Four ladder locks adjust the harness of a body-worn shoulder support, and each hangs from a short strap by its upper bar, which is 3 mm thick in an opening 26 mm wide. Measured up from that bar, the two rear straps are sewn to a back panel whose lower edge is at 61 mm, and the two front ones to a 3 mm thick shoulder strap that begins at 31 mm, where a 25 mm chest strap, centred at 69 mm, is sewn on as well. One design must serve all four places, 2,000 pieces a year, outdoors and often wet, and one strap alone must hold the whole 2.9 kg device when it hangs crooked on its peg.

The front position sets the length. The chest strap's upper edge lies 69 + 12.5 = 81.5 mm above the bar, so I run the strap to 84 mm and the whole width of the chest strap finds webbing under it. At the rear the same length leaves 23 mm on the panel for the seam.

It is 25 mm webbing, 1.2 mm thick, cut by laser from the roll; the beam melts the ends of synthetic webbing, so they need no hem. The load is small: 28 N on 30 mm² is about 1 MPa.

The lower end goes round the bar in a close eye of 1.55 mm radius and lies back on the strap, with 16 mm flat to sew down. This tail ends about 26 mm above the bar, below the shoulder strap's edge at 31 mm, so the layers don't pile up in one seam.

The part in build123d (millimetres):

```python
"""Lock strap."""

import math
from build123d import *

WEBBING = 1.2
WEB_W = 25
HANGER_L = 84
HANGER_FOLD = 16
LOCK_BAR = 3


def sin(degrees):
    return math.sin(math.radians(degrees))


def cos(degrees):
    return math.cos(math.radians(degrees))


def tan(degrees):
    return math.tan(math.radians(degrees))


def outline(corners):
    """A face on XY through corners (x, y, radius)."""
    with BuildSketch(mode=Mode.PRIVATE) as sketch:
        with BuildLine():
            Polyline(*[c[:2] for c in corners], close=True)
        make_face()
        for x, y, radius in corners:
            if radius:
                fillet(sketch.vertices().sort_by_distance((x, y, 0))[0], radius)
    face = sketch.sketch.face()
    return face if face.normal_at().Z > 0 else -face


class Strip:
    """Flat stock that runs straight and is folded round: webbing, cloth, foam or sheet metal.

    In the flat, x runs along it from the start and y across it. A positive fold turns toward "up".
    """

    def __init__(self, start, heading, up, width, thick):
        self.at, self.way = Vector(start), Vector(heading).normalized()
        self.up = (Vector(up) - self.way * self.way.dot(Vector(up))).normalized()
        self.width, self.thick, self.length = width, thick, 0
        self.flats, self.bends, self.rulings = [self.plane()], [], []
        self.blank = None

    def plane(self):
        """Where the flat's origin and axes lie for the straight that is being laid."""
        return Plane(self.at - self.way * self.length, self.way, self.up)

    def run(self, length):
        self.at, self.length = self.at + self.way * length, self.length + length
        return self

    def fold(self, angle, radius, skew=0):
        """Folds round an inner radius; skew turns the line of the fold away from square."""
        middle = radius + self.thick / 2
        axis = self.up.cross(self.way) * cos(skew) + self.way * sin(skew)
        centre, arc = self.at + self.up * math.copysign(middle, angle), middle * math.radians(abs(angle))
        self.bends.append((self.length + arc / cos(skew) / 2, angle, radius, skew))
        steps, rulings = 3 + int(abs(angle) / 15), [(self.length, skew, self.plane())]
        for _ in range(steps):
            turn = Axis((0, 0, 0), -axis), angle / steps
            self.at = centre + (self.at - centre).rotate(*turn) + axis * (arc * tan(skew) / steps)
            self.way, self.up = self.way.rotate(*turn), self.up.rotate(*turn)
            self.length += arc / cos(skew) / steps
            rulings.append((self.length, skew, self.plane()))
        self.rulings.append(rulings)
        self.flats.append(self.plane())
        return self

    def drape(self, folds):
        for run, *fold in folds:
            self.run(run).fold(*fold)
        return self

    def onto(self, point, up, radius):
        """Runs on, and folds into the plane through point whose normal is up."""
        up = Vector(up).normalized()
        axis, across = self.up.cross(up).normalized(), self.up.cross(self.way)
        axis *= math.copysign(1, axis.dot(across))
        skew = math.degrees(math.atan2(axis.dot(self.way), axis.dot(across)))
        angle = -math.copysign(self.up.get_angle(up), up.dot(self.way))
        corner = (Vector(point) - self.at).dot(up) / self.way.dot(up)
        return self.run(corner - (radius + self.thick / 2) * tan(abs(angle) / 2) / cos(skew)).fold(angle, radius, skew)

    def to(self, **coordinate):
        """Runs on until x, y or z has the given value."""
        (name, value), = coordinate.items()
        return self.run((value - getattr(self.at, name.upper())) / getattr(self.way, name.upper()))

    def eye(self, radius, tail):
        """Goes round a bar on the upper side, and lies back on itself to be sewn down."""
        point, up = self.at + self.up * self.thick, -self.up
        return self.fold(200, radius).onto(point, up, 4).run(tail)

    def back(self):
        """The same strip laid from its other end."""
        strip = Strip(self.at, -self.way, self.up, self.width, self.thick)
        for (_, *fold), rulings in zip(self.bends[::-1], self.rulings[::-1]):
            strip.run(self.length - rulings[-1][0] - strip.length).fold(*fold)
        return strip.run(self.length - strip.length)

    def cut_to(self, blank):
        self.blank = blank
        return self

    def level(self, low, high):
        """Corners of the blank whose edges come to lie at two heights."""
        rulings = [r for fold in self.rulings for r in fold]
        rulings = [(0, 0, self.flats[0]), *rulings, (self.length, rulings[-1][1], self.flats[-1])]
        edges = []
        for z in (low, high):
            across = [(z - (p.origin + p.x_dir * x).Z) / (p.y_dir + p.x_dir * tan(skew)).Z for x, skew, p in rulings]
            edges.append([(x + y * tan(skew), y, 0) for y, (x, skew, _) in zip(across, rulings)])
        return edges[0] + edges[1][::-1]

    def flat(self):
        half = self.width / 2
        return self.blank or outline([(0, -half, 0), (self.length, -half, 0), (self.length, half, 0), (0, half, 0)])

    def solid(self, blank=None, layer=None):
        """With another blank and a layer (two heights over the strip's middle), it gives what lies along the strip."""
        blank, (low, high), overrun = blank or self.flat(), layer or (-self.thick / 2, self.thick / 2), 200
        reach = max(abs(v.Y) for v in (blank.bounding_box().min, blank.bounding_box().max)) + 0.1

        def line(x, skew):
            return [Vector(x + y * tan(skew), y) for y in (-reach, reach)]

        def section(x, skew, plane):
            ends = sorted((v for e in blank.intersect(Edge.make_line(*line(x, skew))).edges() for v in (e @ 0, e @ 1)), key=lambda v: v.Y)
            return Wire.make_polygon([plane.from_local_coords(v + Vector(0, 0, z)) for v, z in ((ends[0], low), (ends[-1], low), (ends[-1], high), (ends[0], high))])

        starts = [(-overrun, self.rulings[0][0][1])] + [fold[-1][:2] for fold in self.rulings]
        ends = [fold[0][:2] for fold in self.rulings] + [(self.length + overrun, self.rulings[-1][0][1])]
        with BuildPart() as part:
            for plane, start, end, fold in zip(self.flats, starts, ends, [*self.rulings, None]):
                zone = Face(Wire.make_polygon(line(*start) + line(*end)[::-1]))
                for face in blank.intersect(zone).faces():
                    extrude(plane.offset(low) * face, amount=high - low, dir=plane.z_dir)
                if fold:
                    add(Solid.make_loft([section(*ruling) for ruling in fold]))
        return part.part


def eye_strip(length, width, radius, tail):
    """Webbing that comes down z on the +y side, goes round a bar at the origin, and is sewn to itself."""
    return Strip((0, radius + WEBBING / 2, length), (0, 0, -1), (0, -1, 0), width, WEBBING).run(length).eye(radius, tail)


LOCK_R = LOCK_BAR / 2 + 0.05


def lock_strap_strip():
    return eye_strip(HANGER_L, WEB_W, LOCK_R, HANGER_FOLD)


def across(side):
    """Not used for this strap: it turns one that is drawn along z, so that it runs toward +x (side = 1) or -x (side = -1)."""
    return Plane((0, 0, 0), (0, 0, side), (side, 0, 0)).location


result = lock_strap_strip().solid()
```
